- On a sliding gripper rod, this part meshes with a pinion and also keeps the rod from turning.
- Datum: rod axis, at the body's middle with the finger closed; plus is toward the finger. Travel is +40 mm.
- Rod: 10 mm, with 3 mm cross holes at -10 and -34 for 3 x 14 mm spring pins.
- Pinion: module 1, 20 degrees, 18 teeth, 8 mm wide, its axis 17 mm to one side.
- A fixed bronze key, 3.96 mm wide and 9 mm long, stands at the middle, 90 degrees clockwise from the pinion, seen from the finger. Its tip is 6.3 mm from the axis.
- Room: a 20 mm bore, between piston hubs at +5.9 and -45.9.
- Loads: 141 N along the rod; 5 N m of roll, static.
- Greased, unpressurised; the pins must come out for repair.
- 1,000 a year.

Teeth and keyway both have to stay engaged over 40 mm, so one sleeve carries both. I turn and ream it from 303 stainless, then mill the flat and keyway and cut the teeth.

It is 19.5 mm across and 51.6 mm long, which leaves 0.1 mm to each piston hub. At both stops its end is 5.8 mm from the middle, past the key's 4.5 mm.

The pitch line is 8 mm from the rod's axis, where the 9 mm pitch radius of the pinion ends. The 4 mm keyway has 0.04 mm of play. Its floor is 6 mm from the axis, so only 1 mm of wall remains there, with the rod behind it. The roll moment presses the flanks at about 23 MPa.

The pin holes are 3 mm on the side away from the key and 2.5 mm through the keyway's floor. A 3 mm pin cannot drop into the keyway, but a punch can drive it out: the fitted pin has a 0.6 mm wall and a 1.8 mm bore, so a 2.4 mm punch catches 0.3 mm of its rim. With 2 mm holes, a 2 mm punch would catch only 0.1 mm and could wedge in the pin. At 5 N m each pin carries about 500 N.

CAD program (CadQuery, mm):

```python
"""Rack."""

import math
import cadquery as cq

BODY_L = 135
ROD_D = 10
ROD_Y = 17
STROKE = 40  # of each finger
EDGE = 0.3
PISTON_X = 7.5
HUB_L = 1.6
HUB_X = PISTON_X - HUB_L
PISTON_FLOAT = 0.1  # between the rack and each piston hub, so that the rack's pin holes always line up
MODULE = 1
TEETH = 18
PRESSURE_ANGLE = 20
PITCH_R = MODULE * TEETH / 2
TOOTH_PITCH = math.pi * MODULE
RACK_D, RACK_LINE = 19.5, ROD_Y - PITCH_R  # outside; pitch line from the rod's axis
RACK_HEAD_X = HUB_X - PISTON_FLOAT
RACK_TAIL_X = -STROKE - RACK_HEAD_X
RACK_GAPS = range(-14, 3)  # tooth gaps, counted from the pinion's middle
PIN_XS = (-10, -34)
PIN_D = 3
PUNCH_D = 2.5  # holes in the keyway's floor: they stop the pins, and let a 2.4 mm punch drive them out
KEYWAY_W, KEYWAY_FLOOR = 4, 6


def slope(rise, angle=30):
    """The length of a lead-in of that rise."""
    return rise / math.tan(math.radians(angle))


flank = math.tan(math.radians(PRESSURE_ANGLE))
top, root = RACK_LINE + MODULE, RACK_LINE - 1.25 * MODULE
wide, narrow = TOOTH_PITCH / 4 + MODULE * flank, TOOTH_PITCH / 4 - 1.25 * MODULE * flank

rack = (
    cq.Workplane("XY", origin=(0, 0, RACK_TAIL_X))
    .circle(RACK_D / 2)
    .circle(ROD_D / 2)
    .extrude(RACK_HEAD_X - RACK_TAIL_X)
    .edges("%CIRCLE")
    .chamfer(EDGE)
)

# the flat of the tooth tips, and the gaps
flat = cq.Workplane("XZ").center(top + RACK_D / 2, 0).rect(RACK_D, BODY_L).extrude(RACK_D, both=True)
rack = rack.cut(flat)
gap = (
    cq.Workplane("XZ")
    .polyline([(top, -wide), (top, wide), (root, narrow), (root, -narrow)])
    .close()
    .extrude(RACK_D, both=True)
)
for k in RACK_GAPS:
    rack = rack.cut(gap.translate((0, 0, k * TOOTH_PITCH)))

# keyway, with a lead-in at the tail, where it meets the guide key
keyway = cq.Workplane("XZ", origin=(0, -KEYWAY_FLOOR, 0)).rect(KEYWAY_W, BODY_L).extrude(RACK_D)
lead_in = (
    cq.Workplane("XZ", origin=(0, -KEYWAY_FLOOR, RACK_TAIL_X))
    .polyline([
        (-KEYWAY_W / 2 - EDGE, 0),
        (KEYWAY_W / 2 + EDGE, 0),
        (KEYWAY_W / 2, slope(EDGE)),
        (-KEYWAY_W / 2, slope(EDGE)),
    ])
    .close()
    .extrude(RACK_D)
)
rack = rack.cut(keyway).cut(lead_in)

pin_spots = cq.Workplane("XZ").pushPoints([(0, x) for x in PIN_XS])
rack = rack.cut(pin_spots.circle(PIN_D / 2).extrude(-RACK_D))
punch_spots = cq.Workplane("XZ").pushPoints([(0, x) for x in PIN_XS])
rack = rack.cut(punch_spots.circle(PUNCH_D / 2).extrude(RACK_D))

result = rack
```
